Five keys of a chiller's control panel must pass a fingertip's push to switches on a circuit board and come back by themselves, while splashes stay off the board. Measured right and up from midway between the two lower corners of the keypad's facing, whose edge bows 28 mm lower between them, the 3 mm panel has round openings, 12.3 mm at its back, at (−4, 24), (32, 24) and (52, 24), and triangular ones of 14.4 mm side at (49, 68), pointing up, and (49, 54), pointing down; the facing, 0.5 mm thick, covers its front, with openings for the keys of 12.1 mm and of 14.0 mm side. The board lies 8 mm behind the panel's back, with a switch 5 mm tall under each key; the display's opening, from −16.5 to 36.5 across and 50 to 72 up, must stay clear, as must board spacers 5.5 mm across flats at (14, 9), (66, 9) and (66, 79). Yearly need: 1,500.

One moulded piece can be all five keys, their springs and a splash guard. I compression-mould it in silicone, which flexes and recovers.

The keys stand on a common web 1.5 mm thick that lies against the panel's back. It is L-shaped, to pass below and beside the display. It reaches at least 2.8 mm beyond every opening, so liquid that gets past a key lands on the web and not on the board.

The round keys are 11.5 mm across, 0.4 mm clear of the panel's back edge and 0.3 mm clear of the facing all round. Keys are 4.8 mm tall, so they stand 4.8 − 3 − 0.5 = 1.3 mm above the facing.

Under each key a 4 mm plunger ends 2.5 mm behind the panel. The switch top is at 8 − 5 = 3 mm, so 0.5 mm of free travel keeps it from being held down. Six legs of 3.5 mm diameter are 8.5 mm long in a space of 8 mm. The board squeezes them by 0.5 mm, which holds the web against the panel.

The part in build123d (millimetres):

```python
"""Key mat. x runs right and y up the keypad, from the brief's datum; z = 0 is the panel's back, and UP points out towards the fingertip."""

from build123d import *

RIGHT = (1, 0, 0)
FORE = (0, 1, 0)
UP = (0, 0, 1)
DOWN = (0, 0, -1)
FOOTED = (Align.CENTER, Align.CENTER, Align.MIN)
WALL = 3
KEY_D = 11.5
ROUND_KEYS, ARROW_KEYS = [(-4, 24), (32, 24), (52, 24)], [((49, 68), 90), ((49, 54), -90)]
STANDOFF = 8
SWITCH_H = 5
MAT, MAT_LEGS = 1.5, [(-12, 24), (14, 24), (42, 17), (58, 38), (42, 38), (49, 76.5)]


def at(point, axis=UP, x_dir=None):
    """The place whose z axis is axis."""
    return Location(Plane(point, x_dir=x_dir or (FORE if axis[0] else RIGHT), z_dir=axis))


def block(x, y, z, mode=Mode.ADD):
    """A box between two values on each axis."""
    with Locations((sum(x) / 2, sum(y) / 2, sum(z) / 2)):
        Box(abs(x[1] - x[0]), abs(y[1] - y[0]), abs(z[1] - z[0]), mode=mode)


def rod(point, axis, d, length, mode=Mode.ADD):
    with Locations(at(point, axis)):
        Cylinder(d / 2, length, align=FOOTED, mode=mode)


def key_outlines(grow):
    with BuildSketch() as keys:
        with Locations(*ROUND_KEYS):
            Circle(KEY_D / 2 + grow)
        for place, turn in ARROW_KEYS:
            with Locations(place):
                RegularPolygon(7.5 + 2 * grow, 3, rotation=turn)
        fillet([v for v in keys.vertices() if v.Y > 40], 1 + grow)
    return keys.sketch


with BuildPart() as mat:
    block((-15, 61), (14, 34), (-MAT, 0))
    block((39, 61), (14, 79), (-MAT, 0))
    fillet(mat.edges().filter_by(Axis.Z), 2)
    extrude(key_outlines(0), amount=WALL + 1.8, dir=UP)
    with Locations(*ROUND_KEYS, *[place for place, _ in ARROW_KEYS]):
        rod((0, 0, 0), DOWN, 4, STANDOFF - SWITCH_H - 0.5)  # ends just clear of the switch
    with Locations(*MAT_LEGS):
        rod((0, 0, 0), DOWN, 3.5, STANDOFF + 0.5)

result = mat.part
```
